Beside each heel of a leg exoskeleton, a bracket joins the foot plate to the link that comes down the leg. Datum: the ankle axis and the bracket's outer face.

- The link swings on an 8 mm shoulder screw (shoulder 12 mm, then 11 mm of M6). Link, bush flange and washer need 9.7 mm of the shoulder.
- A 5 mm steel pin in the link, 14 mm above the axis with the foot level, stands 3 mm past the outer face. The bracket must stop it at 45 degrees each way.
- Foot plate: 3 mm thick, its top 16 mm below the axis. M5 x 12 screws come up through it, 11 mm ahead of and behind the axis and 7 mm in from the outer face.
- Keep clear of the shoe, from 30 mm in from the outer face.
- Load: 100 N on a toe 221 mm ahead.
- The same piece should fit both feet; four a year.

A caught toe puts 22 N m on the ankle's stop. At 14 mm from the axis the pin then pushes with 1,580 N, on 5 x 3 mm of groove: about 105 MPa. 6061-T6 takes that, and it mills easily in two set-ups.

The stop is an arc groove, 6 mm wide and 3.5 mm deep, so the pin's tip keeps 0.5 mm off the bottom. The groove is 1 mm wider than the pin, and its centreline runs 43 degrees each way; the pin meets the ends at 45.

The block is 14 mm thick, enough for the screw's M6 thread. An 8 mm counterbore, 2.3 mm deep, takes the rest of the shoulder, so side force doesn't fall on the thread.

The foot is 38 mm wide. The toe's moment pries from one edge to the far M5 screw, 30 mm away: about 740 N. Those threads are 11 mm deep, and the screws use 9.

Front and rear are alike, so the bracket fits either foot.

CAD program (FreeCAD, mm):

```python
"""Heel bracket. Carries the ankle's shoulder screw; the link's stop pin runs in its arc groove."""

import FreeCAD as App
import Part
from FreeCAD import Vector
from math import cos, degrees, radians, sin

ANKLE_HEIGHT = 28
ANKLE_FLEX = 45
DOWEL_D = 5
PIN_D = 8
STOP_PIN_R, GROOVE_WIDTH, GROOVE_DEPTH = 14, 6, 3.5
HEEL_R, HEEL_T, HEEL_SCREW_PITCH, HEEL_THREAD, HEEL_DRILL = 19, 14, 22, 11, 13
SHOULDER_SINK = 2.3
SOLE_PLATE_T = 3
CELL_T = 7
TREAD = (20, 33, 2)  # rubber ring under each load cell, which is screwed under the foot plate: bore, outside, height
PLATE_TOP = ANKLE_HEIGHT - TREAD[2] - CELL_T - SOLE_PLATE_T  # below the ankle axis
HEEL_SCREWS = [side * HEEL_SCREW_PITCH / 2 for side in (-1, 1)]


def polar(radius, angle):
    return Vector(radius * cos(radians(angle)), radius * sin(radians(angle)), 0)


half = ANKLE_FLEX - degrees((GROOVE_WIDTH - DOWEL_D) / 2 / STOP_PIN_R)

crown = Part.Arc(Vector(HEEL_R, 0, 0), Vector(0, HEEL_R, 0), Vector(-HEEL_R, 0, 0)).toShape()
foot = Part.makePolygon([
    Vector(-HEEL_R, 0, 0),
    Vector(-HEEL_R, -PLATE_TOP, 0),
    Vector(HEEL_R, -PLATE_TOP, 0),
    Vector(HEEL_R, 0, 0),
])
bracket = Part.Face(Part.Wire([crown] + foot.Edges)).extrude(Vector(0, 0, -HEEL_T))

down = Vector(0, 0, -1)
cuts = [
    Part.makeCylinder(3, HEEL_T, Vector(0, 0, 0), down),
    Part.makeCylinder(PIN_D / 2, SHOULDER_SINK, Vector(0, 0, 0), down),
]

start, end = 90 - half, 90 + half
inner, outer = STOP_PIN_R - GROOVE_WIDTH / 2, STOP_PIN_R + GROOVE_WIDTH / 2
start_tip = polar(STOP_PIN_R, start) + polar(GROOVE_WIDTH / 2, start - 90)
end_tip = polar(STOP_PIN_R, end) + polar(GROOVE_WIDTH / 2, end + 90)
groove = Part.Wire([
    Part.Arc(polar(outer, start), polar(outer, 90), polar(outer, end)).toShape(),
    Part.Arc(polar(outer, end), end_tip, polar(inner, end)).toShape(),
    Part.Arc(polar(inner, end), polar(inner, 90), polar(inner, start)).toShape(),
    Part.Arc(polar(inner, start), start_tip, polar(outer, start)).toShape(),
])
cuts.append(Part.Face(groove).extrude(Vector(0, 0, -GROOVE_DEPTH)))

for x in HEEL_SCREWS:
    base = Vector(x, -PLATE_TOP, -HEEL_T / 2)
    cuts.append(Part.makeCylinder(2.5, HEEL_THREAD, base, Vector(0, 1, 0)))
    cuts.append(Part.makeCylinder(2.1, HEEL_DRILL, base, Vector(0, 1, 0)))

for tool in cuts:
    bracket = bracket.cut(tool)

result = bracket.removeSplitter()
Part.show(result)
```
